We need a static seal between the two halves of an underwater battery box, 20,000 a year. It lies in a groove 4 mm wide and 2.3 mm deep, whose centre line is a rectangle of 212 × 132 mm with 10 mm corner radii, and a flat plastic flange closes on it with 12 screws up to 73 mm apart, outside the groove. The box works 3 m down in pool water (0.03 MPa from outside), and the flanges must not bow between the screws.

A round cord 3 mm thick stands 0.7 above the 2.3 mm groove, so the closed flange squeezes it by 23%. Its section is 7.1 mm² in a groove of 9.2 mm², which leaves it room to spread sideways.

Silicone is soft, so it asks little closing force of plastic flanges with 73 mm between screws.

I press it as one endless ring in its final shape, 212 × 132 with 10 mm corners. A cut and glued cord would put a joint in the barrier between water and battery, and straight cord would have to be forced round the corners. The moulded ring drops into the groove and lies there while the cover goes on.

The model, in FreeCAD:

```python
"""Box seal."""

import math

import FreeCAD as App
import Part
from FreeCAD import Vector


def rect(u, v, width, height):
    return [(u + a * width / 2, v + b * height / 2) for a, b in ((-1, -1), (1, -1), (1, 1), (-1, 1))]


BOX_HALF = 106
BOX_FRONT = 78
BOX_REAR = 210
BOX_CORNER = 10
SEAL_CORD = 3


def sketch(points, radius):
    """A polygon with rounded corners."""
    corners = [Vector(u, v, 0) for u, v in points]
    arcs = []
    for i, corner in enumerate(corners):
        back = (corners[i - 1] - corner).normalize()
        ahead = (corners[(i + 1) % len(corners)] - corner).normalize()
        half_angle = back.getAngle(ahead) / 2
        setback = radius / math.tan(half_angle)
        inward = (back + ahead).normalize()
        middle = corner + inward * (radius / math.sin(half_angle) - radius)
        arcs.append((corner + back * setback, middle, corner + ahead * setback))

    edges = []
    for last, arc in zip(arcs, arcs[1:] + arcs[:1]):
        edges.append(Part.LineSegment(last[2], arc[0]).toShape())
        edges.append(Part.Arc(*arc).toShape())
    return Part.Wire(edges)


def box_plan(out):
    """The dry box's outline, grown by `out`, and its corner radius."""
    return rect(0, (BOX_FRONT + BOX_REAR) / 2, 2 * (BOX_HALF + out), BOX_REAR - BOX_FRONT + 2 * out), BOX_CORNER + out


outline, radius = box_plan(0)
path = sketch(outline, radius)
start = Vector(-BOX_HALF + radius, BOX_FRONT, 0)
cord = Part.Wire([Part.makeCircle(SEAL_CORD / 2, start, Vector(1, 0, 0))])
seal = path.makePipeShell([cord], True, False)

result = seal
Part.show(result)
```
